Two half shells close the forearm of a prosthetic hand; design the palm-side half. Datum: forearm axis, z from the elbow end.

- Outside: an oval 100 × 94 mm at z = 2, tapering to 86 × 80 at z = 172.
- It stands on the socket's flange at z = 2, round a 1.2 mm high lip, and slips over the deck's edge from z = 157 to 159 and the wrist's skirt from there to 172. All three lie 0.9 mm inside the oval. At z = 172 the wrist steps out to the full oval, in a shoulder over the shell's end.
- The back half meets it on the plane through the wide sides. Its 1.8 mm holes for M1.6 screws lie 2.1 mm outside the oval on both sides, at z = 8, 56, 116 and 166.
- Two thermostats, 5.4 × 13.5 mm, are glued inside at z = 23, 32° either side of the palm's middle.
- Warm air, up to 55 °C, leaves below z = 15 through at least 200 mm², closed to fingers.
- Nothing stands over 5 mm proud. Loads come from handling only.

We need 20 a year.

Lip and skirt leave 0.9 mm, so the wall is 0.8 mm with 0.1 of play. A wall that thin over 170 mm is floppy, and 5 mm are free outside, so the stiffening goes there. Two hoops 1.6 mm high stand at z = 56 and 116, level with the middle screws. A rib 4 × 1 mm runs along the palm's middle, and a 1.2 mm flange along each seam.

The room between the socket's flange and the wrist's shoulder is 170 mm long. A shell of that length wouldn't go in if it were printed only 0.2 mm too long, so shell, rib and flanges all end at z = 171.7, which leaves 0.3 mm of play. The back half goes into the same room, and its designer is asked to end it there too.

Eight lugs, 4 mm deep, carry the screws. A 3.8 mm recess clears the heads of the four middle screws, which the hoops would foul. They reach 4.2 mm past the oval, inside the 5 mm allowed.

Air leaves through 18 slots of 2.2 × 6 mm, 238 mm² in all, too narrow for a finger. Two flat pads give the thermostats a glue face on the curved wall.

It is printed in resin, upright on its elbow edge; at 20 a year a mould for a part this size wouldn't pay.

CAD program (FreeCAD, mm):

```python
"""Palm shell."""

import math
import FreeCAD as App
import Part
from FreeCAD import Vector

SHELL = ((2, 50, 47), (172, 43, 40))  # z, half width, half depth
SHELL_WALL = 0.8
END_PLAY = 0.3  # between the shell's end and the wrist's shoulder
HOOPS, SEAM_LUGS, LUG_OUT, LUG_LENGTH = (56, 116), (8, 56, 116, 166), 2.1, 4
RIB_WIDTH, RIB_HEIGHT = 4, 1
VENT_Z, VENT, VENT_PITCH, VENTS = 10.5, (2.2, 6), 5.3, 9
THERMOSTAT, THERMOSTAT_Z, THERMOSTAT_ANGLE = (5.4, 2.4, 13.5), 23, 32  # two in each half, just above the vents


def both(half):
    return -half, half


def about(middle, size):
    return middle - size / 2, middle + size / 2


def block(x, y, z):
    """A box between two values on each axis."""
    return Part.makeBox(*(abs(b - a) for a, b in (x, y, z)), Vector(*(min(s) for s in (x, y, z))))


def prism(corners, way):
    """A polygon, extruded along a vector."""
    return Part.Face(Part.makePolygon(corners + corners[:1])).extrude(way)


def rounded(x, y, z, radius):
    """A box with its edges along y rounded."""
    solid = block(x, y, z)
    return solid.makeFillet(radius, [e for e in solid.Edges if e.BoundBox.YLength > 1])


def turn(axis, angle):
    return App.Placement(Vector(), App.Rotation(axis, angle))


def move(x, y, z):
    return App.Placement(Vector(x, y, z), App.Rotation())


X, Z = Vector(1, 0, 0), Vector(0, 0, 1)


def shell_size(z, out=0):
    """Half width and half depth of the shell's outside, or of a face that far out from it."""
    t = (z - SHELL[0][0]) / (SHELL[1][0] - SHELL[0][0])
    return tuple(a + (b - a) * t + out for a, b in zip(SHELL[0][1:], SHELL[1][1:]))


def oval_radius(angle, a, b):
    """Of a section of the forearm, at that angle from its back."""
    c, s = math.cos(math.radians(angle)), math.sin(math.radians(angle))
    return 1 / math.hypot(s / a, c / b)


def shell_cone(stations, ruled=True):
    """A body of elliptical sections: z, and how far out from the shell's face."""
    sections = [Part.Wire([Part.Ellipse(Vector(0, 0, z), *shell_size(z, out)).toShape()]) for z, out in stations]
    return Part.makeLoft(sections, True, ruled, False, 8)


SEAM = [(side * (shell_size(z)[0] + LUG_OUT), z) for z in SEAM_LUGS for side in (1, -1)]


def shell_half():
    """The palm side, still solid."""
    low, high = SHELL[0][0], SHELL[1][0]
    body = shell_cone([(low, 0), (high, 0)])
    body = body.fuse([shell_cone([(z - 1.8, -0.3), (z - 1.1, 1.1), (z, 1.6), (z + 1.1, 1.1), (z + 1.8, -0.3)], ruled=False) for z in HOOPS])

    rib = [(0, VENT_Z + 5), (-shell_size(VENT_Z + 5)[1] - RIB_HEIGHT, VENT_Z + 5), (-SHELL[1][2] - RIB_HEIGHT, high), (0, high)]
    body = body.fuse(prism([Vector(-RIB_WIDTH / 2, y, z) for y, z in rib], Vector(RIB_WIDTH, 0, 0)))

    flanges = [Vector(s * shell_size(z, 1.2)[0], -1.2, z) for s, z in ((1, low), (1, high), (-1, high), (-1, low))]
    body = body.fuse(prism(flanges, Vector(0, 2.4, 0)))  # flanges of the seams
    body = body.fuse([rounded((x - math.copysign(6, x), x + math.copysign(2.1, x)), both(LUG_LENGTH), about(z, 4.6), 2) for x, z in SEAM])

    body = body.cut([Part.makeCylinder(3.8 / 2, 12 - LUG_LENGTH, Vector(x, -12, z), Vector(0, 1, 0)) for x, z in SEAM])
    body = body.cut([Part.makeCylinder(1.8 / 2, 18, Vector(x, -9, z), Vector(0, 1, 0)) for x, z in SEAM])
    return body.cut(block(both(60), (0, 60), (0, 180)))


def thermostat_place(angle):
    """On a pad inside the shell, with y toward the forearm's axis."""
    radius = oval_radius(angle, *shell_size(THERMOSTAT_Z, -SHELL_WALL))
    taper = math.degrees(math.atan2(SHELL[0][2] - SHELL[1][2], SHELL[1][0] - SHELL[0][0]))
    return turn(Z, angle) * move(0, radius - 0.3, THERMOSTAT_Z) * turn(X, taper) * turn(Z, 180)


def hollow_shell(body):
    body = body.cut(shell_cone([(SHELL[0][0] - 1, -SHELL_WALL), (SHELL[1][0] + 1, -SHELL_WALL)]))
    body = body.cut(block(both(60), both(60), (SHELL[1][0] - END_PLAY, 180)))  # shortens wall, rib and flanges alike

    pad = block(both(THERMOSTAT[0] / 2), (-0.7, 0), both(THERMOSTAT[2] / 2))
    body = body.fuse([pad.transformed(thermostat_place(180 + angle).toMatrix()) for angle in both(THERMOSTAT_ANGLE)])

    vent = block(about(0, VENT[0]), about(-SHELL[0][2], 8), about(VENT_Z, VENT[1]))
    return body.cut([vent.transformed(turn(Z, side * (k + 1) * VENT_PITCH).toMatrix()) for side in (1, -1) for k in range(VENTS)])


def make_palm_shell():
    return hollow_shell(shell_half()).removeSplitter()


result = make_palm_shell()
Part.show(result)
```
